Three toggle units close the dies of a casting machine, and in each a short link joins the hydraulic cylinder's rod to a pair of crank levers; 90 are needed a year. Its pin centres are 62 mm apart: the crank pin, 25 mm in diameter, spans a gap of 48.4 mm between the levers, and the rod's pin, also 25 mm, crosses a fork 24.2 mm wide whose floor lies 20 mm from the pin's centre, with bronze bushes of 25 × 29 × 24 mm to be used on both. The link swings from 11° to 63° off the rod's line, and near 63° full oil pressure can push it with 26.6 / cos 62.7° = 58 kN and pull it with 19.5 / cos 62.7° = 43 kN.

The two ends need different widths. At the crank the link is 48 mm wide and holds two bushes side by side. It fills the gap with 0.2 mm to spare on each side, so the pin is loaded close to the levers and bends little. The bushes there bear 58,000 / (25 × 48) = 48 N/mm². The rest is thinned to 24 mm to enter the fork, with 0.1 mm on each side.

Both eyes have a radius of 19 mm, which clears the fork's floor by 1 mm. The weakest section is the narrow eye beside its 29 mm bore: 43,000 / (24 × (38 − 29)) = 199 N/mm² in the pull.

I mill it from 42CrMo4 bought at 30 HRC, which carries that easily and needs no hardening afterwards, so the bores don't distort. Both are bored in one holding, which keeps them parallel. Their mouths have 0.8 mm lead-ins for pressing in the bushes.

The part in OpenSCAD (millimetres):

```openscad
// Drive link.

$fn = 96;

LEAD_IN = 0.8;
DRIVE_LINK = 62;
LINK_W = 48;
DRIVE_EYE = 19;
TONGUE_W = 24;
DRIVE_PIN = 25;
BUSH_WALL = 2;
eps = 0.01;

// A through bore for a pin or bush, with a lead-in at each mouth.
module seat_bore(d, length) {
    r = d / 2;
    rotate_extrude()
        polygon([
            [0, -eps],
            [r + LEAD_IN + eps, -eps],
            [r, LEAD_IN],
            [r, length - LEAD_IN],
            [r + LEAD_IN + eps, length + eps],
            [0, length + eps]
        ]);
}

// A link: circles [x, y, radius], with the tangents between them.
module eyes(circles, z0, z1) {
    translate([0, 0, z0])
        linear_extrude(height = z1 - z0)
            hull()
                for (c = circles)
                    translate([c[0], c[1]])
                        circle(r = c[2]);
}

difference() {
    union() {
        eyes([[0, 0, DRIVE_EYE], [DRIVE_LINK, 0, DRIVE_EYE]], -TONGUE_W / 2, TONGUE_W / 2);
        cylinder(r = DRIVE_EYE, h = LINK_W, center = true);
    }
    for (bore = [[0, LINK_W], [DRIVE_LINK, TONGUE_W]])
        translate([bore[0], 0, -bore[1] / 2])
            seat_bore(DRIVE_PIN + 2 * BUSH_WALL, bore[1]);
}
```
